A floor robot carries a mop tank behind and partly under its rear edge. Yours is the upper half. Together with a flat ABS base that closes it at z = 6.2, it holds 0.1 litre.

Datum: disc centre on the floor, x rearward. The robot's underside is flat at z = 15 from x = 102 back. Its rim rises to radius 149 at z = 16.5, and above z = 22 its wall is at radius 151.5. The underside has two 3.75 mm holes, right through its 2 mm wall, at (127, 53) and (127, -53), to locate the tank. Two spring clips stand on the base, x = 131 to 141, y = 15.2 to 17.5 each side, up to z = 20.6, and need room to flex.

A silicone plug closes the filler: cap 12 mm across and 1.5 thick, bung 8.4, with a tab 8 wide reaching 15 mm to the right and a tether to a 3.4 mm stud 15 mm to the left. Wet fingers must open it. Yearly need: 100,000.

Little height is free under the robot, so the tank is a low tongue below z = 15 and a taller rim behind the wall, up to 34.5. The outside is at radius 172 and the flanks are 198 mm apart. The tongue holds about 56 cm3 and the rim 67. Less 7 for the bays and fittings, that is 116 cm3 brimful. Filled level, the tank takes less: the filler's tube reaches down to z = 29 and the block round the dimple to 27.9, and above them some 12 cm3 of air stays caught under the ceiling at 32.9. That leaves 104 cm3, which meets the 0.1 litre with little to spare. With its top 4 mm lower, the tank would take 13 cm3 less and miss the need by about a tenth.

ABS welds well to the ABS base. The 1.6 mm walls end in a flat edge for that ultrasonic joint.

The rim stands 0.8 mm off the robot's wall. Two pegs, 3.4 mm at the tip, enter the locating holes. Two open bays, 9 mm wide, let the clips pass and flex outside the water.

The plug's cap, tab and tether lie flush in a recess 1.5 mm deep. Its bung squeezes into an 8 mm bore, and the stud into a blind 3 mm hole that can't leak. A dimple 5 mm deep under the tab's end lets a wet fingertip get hold of it.

CAD program (CadQuery, mm):

```python
"""Water tank."""

from math import atan2, degrees, hypot, radians, sqrt, tan
import cadquery as cq

THIN = 1.6
RIB = 1.2
DRAFT = 1.0
SIDES = -1, 1
RAISED_Z = 15.0
TANK_X, TANK_Y, TANK_R, TANK_IN_R = 119.0, 99.0, 172.0, 152.3
TANK_SEAM = 6.2
TANK_TOP = 34.5  # high enough for 0.1 litre beside the air that the filler and the dimple catch
CLIP_X = (131.0, 141.0)
CLIP_Y = 16.0
PEG_AT, PEG_D = (127.0, 53.0), 3.6
FILLER_X, FILLER_D, PLUG_D, PLUG_T = 162.0, 8.0, 12.0, 1.5
PULL_TAB, TETHER, STUD_D = ((-0.5, 11.0), 8.0), ((-0.7, -15.0), 4.0), 3.0  # end, from the filler, and width
DIMPLE, DIMPLE_ANGLE, DIMPLE_DEPTH = (155.2, 168.8, -10.0, 10.0), 6.3, 5.0


def slope(height, draft=DRAFT):
    return height * tan(radians(draft))


def rect(x0, x1, y0, y1, r=0.0):
    sketch = cq.Sketch().push([((x0 + x1) / 2, (y0 + y1) / 2)]).rect(abs(x1 - x0), abs(y1 - y0)).reset()
    return sketch.vertices().fillet(r).reset() if r else sketch


def drafted(sketch, z0, z1, draft=DRAFT):
    """The sketch at z0, extruded to z1 and narrowing by the draft."""
    solid = cq.Workplane("XY").placeSketch(sketch).extrude(abs(z1 - z0), taper=draft)
    return (solid if z1 > z0 else solid.mirror("XY")).translate((0, 0, z0))


def post(place, d, z0, z1, draft=DRAFT):
    """A round post from its root z0 to its tip z1, where it is d across."""
    height = abs(z1 - z0)
    up = cq.Vector(0, 0, 1 if z1 > z0 else -1)
    return cq.Workplane(obj=cq.Solid.makeCone(d / 2 + slope(height, draft), d / 2, height, cq.Vector(*place, z0), up))


def turned(profile, place=(0, 0)):
    """A profile of (radius, z), revolved about an upright axis."""
    return cq.Workplane("XZ").polyline(profile).close().revolve(360, (0, 0, 0), (0, 1, 0)).translate((*place, 0))


def bore(place, d, z0, z1, lead):
    """A straight hole down from its mouth z0, with a lead-in there."""
    return turned([(0, z0), (d / 2 + lead, z0), (d / 2, z0 - lead), (d / 2, z1), (0, z1)], place)


def tank_plan(sunk=0.0):
    r, x, y = TANK_R - sunk, TANK_X + sunk, TANK_Y - sunk
    corner = sqrt(r**2 - y**2)
    return (
        cq.Sketch()
        .segment((x, y), (x, -y))
        .segment((corner, -y))
        .arc((r, 0.0), (corner, y))
        .close()
        .assemble()
        .reset()
        .vertices()
        .fillet(5 - sunk)
        .reset()
    )


def tank_body(sunk):
    """A shallow tongue under the chassis, and a high rim behind the shell."""
    body = drafted(tank_plan(sunk), TANK_SEAM, TANK_TOP - sunk)
    body = body.faces(">Z").edges().fillet(2.2 - sunk)
    body = body.cut(
        turned(
            [
                (0, RAISED_Z - sunk),
                (TANK_IN_R - 3 + 0.4 * sunk, RAISED_Z - sunk),
                (TANK_IN_R - 0.2 + sunk, RAISED_Z + 2.8 - 0.4 * sunk),
                (TANK_IN_R + sunk, TANK_TOP),
                (0, TANK_TOP),
            ]
        )
    )
    for s in SIDES:
        bay = rect(TANK_X - 20, CLIP_X[1] + 1.5 + sunk, s * (CLIP_Y - 4.5 - sunk), s * (CLIP_Y + 4.5 + sunk), 1 + sunk)
        body = body.cut(drafted(bay, RAISED_Z + 1, TANK_SEAM))
    return body


def plug(grow, z0, z1):
    """The fill plug's cap, pull tab and tether, about the filler."""
    base = cq.Workplane("XY", origin=(FILLER_X, 0, z0))
    solid = base.circle(PLUG_D / 2 + grow).extrude(z1 - z0)
    for (x, y), width in (PULL_TAB, TETHER):
        width += 2 * grow
        link = base.center(x / 2, y / 2).slot2D(hypot(x, y) + width, width, degrees(atan2(y, x)))
        solid = solid.union(link.extrude(z1 - z0))
    return solid.union(base.center(*TETHER[0]).circle(STUD_D + grow).extrude(z1 - z0))


def make_tank():
    """The fill plug lies flush in its top, with the pull tab over a dimple for a fingertip."""
    filler, stud, seat = (FILLER_X, 0), (FILLER_X + TETHER[0][0], TETHER[0][1]), TANK_TOP - PLUG_T
    turn = (0, 0, 0), (0, 0, 1), DIMPLE_ANGLE

    dimple_wall = rect(TANK_IN_R - 2, TANK_R + 2, DIMPLE[2] - THIN, DIMPLE[3] + THIN)
    under = (
        plug(1.9, seat - THIN, TANK_TOP - 1)
        .union(drafted(dimple_wall, TANK_TOP - 1, TANK_TOP - DIMPLE_DEPTH - THIN).rotate(*turn))
        .union(post(filler, FILLER_D + 3, TANK_TOP - 1, seat - 4))
        .union(post(stud, STUD_D + 3, TANK_TOP - 1, seat - 3.5 - RIB))
        .intersect(tank_body(THIN / 2))
    )

    tank = tank_body(0).cut(tank_body(THIN)).union(under)
    for s in SIDES:
        tank = tank.union(post((PEG_AT[0], s * PEG_AT[1]), PEG_D - 0.2, RAISED_Z, RAISED_Z + 2.8, 2))
    return (
        tank.cut(plug(0.3, seat, TANK_TOP))
        .cut(drafted(rect(*DIMPLE, 3), TANK_TOP, TANK_TOP - DIMPLE_DEPTH, 3).rotate(*turn))
        .cut(bore(filler, FILLER_D, seat, seat - 4, 0.4))
        .cut(bore(stud, STUD_D, seat, seat - 3.5, 0.3))
    )


result = make_tank()
```
